Pulling this key makes a robotic mower safe to handle: it carries a magnet that holds the main switch on.

- Datum: the top face of a holder plate, 2.5 mm thick, with a 14.4 mm hole and a 22 x 6.6 mm slot across it. The key enters from below and locks after 45 degrees.
- Above the plate: a blind bore 24.5 mm across and 12 mm deep. The magnetic switch lies from 14.5 mm up.
- Magnet: 8 mm across, 3 mm thick, on the axis and close under the bore's roof.
- A foam ring, 23.5 x 32 x 3 mm, is glued to the key and should be squeezed to 2 mm against the plate's underside.
- Room below: 28 mm round the axis, and 30 mm down to the mower's underside.
- Worked by wet or gloved fingers, and easy to find if dropped in grass.
- Needed: 30,000 a year.

From top to bottom the key is a magnet holder, a lock, a seat for the foam ring and a grip, and one ASA moulding can be all four. It is pale, so that it shows in grass.

The shank tapers from 14 to 13.4 mm and ends 10 mm above the plate. The magnet is glued into its open top, 2 mm under the bore's roof and 4.5 mm from the switch.

Two lugs, 21 mm over their ends and 6 mm wide, pass the slot and rest on the plate. The flange's upper face is 4.5 mm below the datum. With the plate's 2.5 mm that leaves the 2 mm gap which squeezes the foam, and the foam's push keeps the lugs from turning by themselves.

The lugs' undersides would be undercuts. Windows in the flange let mould pins come up to form them without slides; they stay inside the foam ring's bore. Water and clippings can pass through them into the bore above, so the ring is a spring and not a seal; it is the bore's closed roof that keeps the switch dry.

The grip is a blade 34 mm long and 10 mm deep. It ends 13 mm above the mower's underside, clear of the turf.

CAD program (CadQuery, mm):

```python
"""Safety key. z = 0 is the top of the holder; the lugs lie along y."""

import cadquery as cq

KEY_D = 34
KEY_FLANGE = (-7, -4.5)

face, seat = KEY_FLANGE

# flange and neck
key = (
    cq.Workplane("XZ")
    .polyline([(0, face), (KEY_D / 2, face), (KEY_D / 2 - 0.1, seat), (7, seat), (6.7, 10), (0, 10)])
    .close()
    .revolve(360, (0, 0, 0), (0, 1, 0))
)

# grip, drafted downward
grip = (
    cq.Workplane("YX", origin=(0, 0, face))
    .placeSketch(cq.Sketch().rect(3.6, KEY_D).vertices().fillet(1))
    .extrude(face + 17, taper=1.5)
)
lugs = cq.Workplane("XY").rect(6, 21).extrude(2.8, taper=2)
key = key.union(grip).union(lugs)

# windows under the lugs
windows = cq.Workplane("XY", origin=(0, 0, face)).rect(6.6, 21.6).extrude(seat - face, taper=1)
core = cq.Workplane("YX", origin=(0, 0, seat)).circle(7).extrude(seat - face + 2, taper=2)
key = key.cut(windows.cut(core))

# stepped bore
bore = (
    cq.Workplane("XZ")
    .polyline([(0, seat), (3.3, seat), (3.55, 7), (4.08, 7), (4.08, 9.5), (4.3, 10), (0, 10)])
    .close()
    .revolve(360, (0, 0, 0), (0, 1, 0))
)
result = key.cut(bore)
```
